Beside each front wheel, two small gears drive the robot's brush inside an open case on the hull. We need the part that closes this case against fingers and stones, and also supports the free end of the idler gear's post.

Positions are forward / up from the wheel axle, in mm. Brush axis: 39.5 / -51.5. Idler post: 54.4 / -31.7, 10 across, drilled for a 3.5 mm screw. Two more screw bosses: 10 / -58.5 and 57 / -52.1. At its rim the case's outside runs at radius 16.15 round the brush axis, 18.4 round the post, and 3.8 round 1 / -59.5 and 30 / -18.5, joined by tangents. The wheel's drum, radius 51.6 about the axle, turns right beside it. The hull's flange, at heights from -63.5 to -60.8, stands out past the case's rim and ends 0.3 behind the axle.

Posts and bosses end level with the case's rim. The idler's hub stops 0.4 below it, and a 6 mm rod on the brush axis stands 2 above it. The brush gear, 25.5 over its tips, ends 1.4 below the rim. A jammed brush loads the post with up to 160 N. Water must drain. 40,000 a year, half left, half right.

A flat plate can serve both sides of the robot by turning it over, so one mould covers all 40,000. It is injection moulded in PC-ABS, 2.4 mm thick and without ribs or countersinks, which would give it a front and a back.

The outline is flush with the case's edge, with a lug round the outer screw. Only at the rear is it cut straight, 0.5 mm ahead of the axle, which clears the hull's flange by 0.8 mm. Toward the wheel it is cut to a radius of 53.2 mm, which leaves about 1.6 mm to the turning drum.

Three 4 mm holes take the screws. One of them goes into the idler's post, so the plate ties the post's free end to the two case bosses and shares the 160 N. The plate also sits 0.4 mm from the idler's hub and keeps that gear on its post. A 6.6 mm hole clears the brush rod, whose end stays inside the plate's thickness. A 5 mm hole near the bottom drains most of the case, but not all: its lower edge lies 2.9 mm above the case's lowest point, under the brush gear, and alone it would leave water there. A second hole, 3 mm across, at 39.5 / -63.7 has its edge down at that point and drains the rest. It must be no wider: the brush gear's teeth turn right behind it, 3.8 mm from the plate's outer face, and a 5 mm hole there would open them to small fingertips and larger stones.

The part in FreeCAD (millimetres):

```python
"""Gear guard. It shuts the case, and steadies the brush idler's post; turned over, it fits the other side.

x is forward and y up; the origin lies on the floor, 82.5 under the wheel axle.
"""

import math
import FreeCAD as App
import Part
from FreeCAD import Vector

TYRE_R = 82.5
AXLE = (0, TYRE_R)
FLANGE = (19, 22)
BOSS_D = 8
CLEAR_D = 4
MODULE = 1.5
WHEEL_TEETH = 66
BRUSH_IDLER_TEETH = 18
BRUSH_TEETH = 15
BRUSH = (39.5, 31)
ROD_D = 6
CASE_WALL, CASE_ROOM, CASE_WHEEL_R = 2.6, 1, 53.2  # the case round the brush's gears: its room over their tips, and its edge at the wheel's drum
CASE_SCREWS, CASE_DRAIN, CASE_LID_T = [(10, 24), (57, 30.4)], (23, 22.6), 2.4
LOW_DRAIN, LOW_DRAIN_D = (BRUSH[0], 18.8), 3  # at the case's lowest point; no wider, for the brush gear's teeth turn behind it
Z = Vector(0, 0, 1)


def polar(r, degrees):
    return r * math.cos(math.radians(degrees)), r * math.sin(math.radians(degrees))


def meeting(a, reach_a, b, reach_b, side):
    """The centre of a gear that meshes with those at a and b."""
    span = math.dist(a, b)
    turn = math.atan2(b[1] - a[1], b[0] - a[0]) + side * math.acos((reach_a**2 + span**2 - reach_b**2) / (2 * reach_a * span))
    return a[0] + reach_a * math.cos(turn), a[1] + reach_a * math.sin(turn)


BRUSH_IDLER = meeting(AXLE, MODULE * (WHEEL_TEETH + BRUSH_IDLER_TEETH) / 2, BRUSH, MODULE * (BRUSH_IDLER_TEETH + BRUSH_TEETH) / 2, 1)


def block(x, y, z):
    """A box between two x, two y and two z."""
    return Part.makeBox(x[1] - x[0], y[1] - y[0], z[1] - z[0], Vector(x[0], y[0], z[0]))


def rod(at, way, d, length):
    return Part.makeCylinder(d / 2, length, Vector(*at), way)


def belt(circles, grow):
    """The outline that a belt takes round circles (centre, radius), given anticlockwise."""
    pairs = list(zip(circles, circles[1:] + circles[:1]))
    turns = [math.degrees(math.atan2(b[1] - a[1], b[0] - a[0]) - math.acos((r - s) / math.dist(a, b))) for (a, r), (b, s) in pairs]
    on = lambda centre, r, turn: Vector(*centre, 0) + Vector(*polar(r + grow, turn), 0)
    edges = []
    for (this, following), come, go in zip(pairs, turns[-1:] + turns, turns):
        edges += [
            Part.Arc(on(*this, come), on(*this, come + (go - come) % 360 / 2), on(*this, go)).toShape(),
            Part.LineSegment(on(*this, go), on(*following, go)).toShape(),
        ]
    return Part.Wire(edges)


def case_outline(grow):
    """The outside of the case round the brush's gears, in the side view."""
    over_tips = lambda teeth: MODULE * (teeth / 2 + 1) + CASE_ROOM + CASE_WALL
    return belt([((1, FLANGE[0] + 4), 4), (BRUSH, over_tips(BRUSH_TEETH)), (BRUSH_IDLER, over_tips(BRUSH_IDLER_TEETH)), ((30, 64), 4)], grow)


guard = Part.Face(case_outline(-0.2)).extrude(Z * CASE_LID_T)
guard = guard.multiFuse([rod((*at, 0), Z, BOSS_D + 0.6, CASE_LID_T) for at in CASE_SCREWS[1:]]).removeSplitter()
holes = [(AXLE, 2 * CASE_WHEEL_R), (BRUSH, ROD_D + 0.6), (CASE_DRAIN, 5), (LOW_DRAIN, LOW_DRAIN_D), *((at, CLEAR_D) for at in (BRUSH_IDLER, *CASE_SCREWS))]
for at, d in holes:
    guard = guard.cut(rod((*at, 0), Z, d, CASE_LID_T))
guard = guard.cut(block((-10, 0.5), (0, 40), (0, CASE_LID_T))).removeSplitter()

result = guard
Part.show(result)
```
